A robot gripper lifts three full pails at once, each by a suction cup. The cups hang from this plate under the gripper's frame.

From the gripper's centre, x across and y along:
- Frame underside, all level: two 40 mm rails along y, centred on x = ±252 mm; two 40 mm cross members at y = ±506 mm, between the rails. All have slots for M8 nuts along their middle.
- Cups: x = 0, y = −330, 0 and 330 mm; M20 stems.
- Two 6 mm air hoses run along y on top, at x = −115 and −65 mm, and need tying down at y = 100 and −220 mm.

Each pail weighs 25 kg; allow twice that for jerks, so 490 N a cup. No cup may sag more than 3 mm against the frame with all three loaded. Every kilogram here comes off the payload. 300 a year.

Sag governs, not strength. If the plate were held only at its ends, the middle cup would hang in a span of about 1 m. So I give it wings, 536 mm wide and 380 mm long, that reach under the rails and are screwed there at y = ±165 mm.

The wings carry the middle cup and about half of each outer one, 980 N. Across the 504 mm between their screws this bends an 8 mm aluminium plate by about 2.3 mm, taking the 380 mm wing width as a beam. At 5 mm thick it would be 9.4 mm. The stress is only about 32 MPa.

The main part is 440 × 1,052 mm and ends flush with the cross members, with four more M8 screws there. The cups have 22 mm holes. Pairs of 8 mm holes, 16 mm apart, take the hose ties.

5052 sheet keeps the weight down. The plate is laser-cut and powder-coated black. Hands meet its edges, which the laser leaves sharp, so the outline has a 0.3 mm chamfer on both sides, cut ahead of the coating.

CAD program (CadQuery, mm):

```python
"""Cup plate."""

import cadquery as cq

EDGE_BREAK = 0.3  # on cut edges that a hand meets
CLEAR = {3: 3.4, 4: 4.5, 5: 5.5, 6: 6.6, 8: 9, 10: 11, 12: 13.5, 16: 17.5, 20: 22}
CHANNEL_HALF = (232, 190)
SECTION = (40, 80)
CROSS_Y = 506
DECK_PLATE = (220, CROSS_Y + 30)
DECK_PLATE_T = 8
CUP_X = 0
CUPS = (-330, 0, 330)
HOSE_TIES = [(x, y) for x in (-115, -65) for y in (100, -220)]


def corners_of(size):
    return [(x * size[0] / 2, y * size[1] / 2) for x in (-1, 1) for y in (-1, 1)]


def rounded_plate(width, height):
    return (
        cq.Workplane("XY")
        .box(width, height, DECK_PLATE_T, centered=(True, True, False))
        .edges("|Z")
        .fillet(12)
    )


RAIL_X = CHANNEL_HALF[0] + SECTION[0] / 2
DECK_SCREWS = [(x, y) for y in (-CROSS_Y, CROSS_Y) for x in (-180, 180)]
WING_SCREWS = corners_of((2 * RAIL_X, CUPS[-1]))

wings = rounded_plate(2 * RAIL_X + 32, 2 * WING_SCREWS[-1][1] + 50)  # wings under the rails

result = (
    rounded_plate(2 * DECK_PLATE[0], 2 * DECK_PLATE[1] - 20)
    .union(wings)
    .edges("|Z")
    .filter(lambda e: abs(abs(e.Center().x) - DECK_PLATE[0]) < 1 and abs(e.Center().y) < CUPS[-1])
    .fillet(10)
    .faces("<Z or >Z")
    .edges()
    .chamfer(EDGE_BREAK)  # the outline, on both sides
    .faces(">Z")
    .workplane(origin=(0, 0, 0))
    .pushPoints(DECK_SCREWS + WING_SCREWS)
    .hole(CLEAR[8])
    .pushPoints([(CUP_X, y) for y in CUPS])
    .hole(CLEAR[20])
    .pushPoints([(x + side, y) for x, y in HOSE_TIES for side in (-8, 8)])
    .hole(8)
)
```
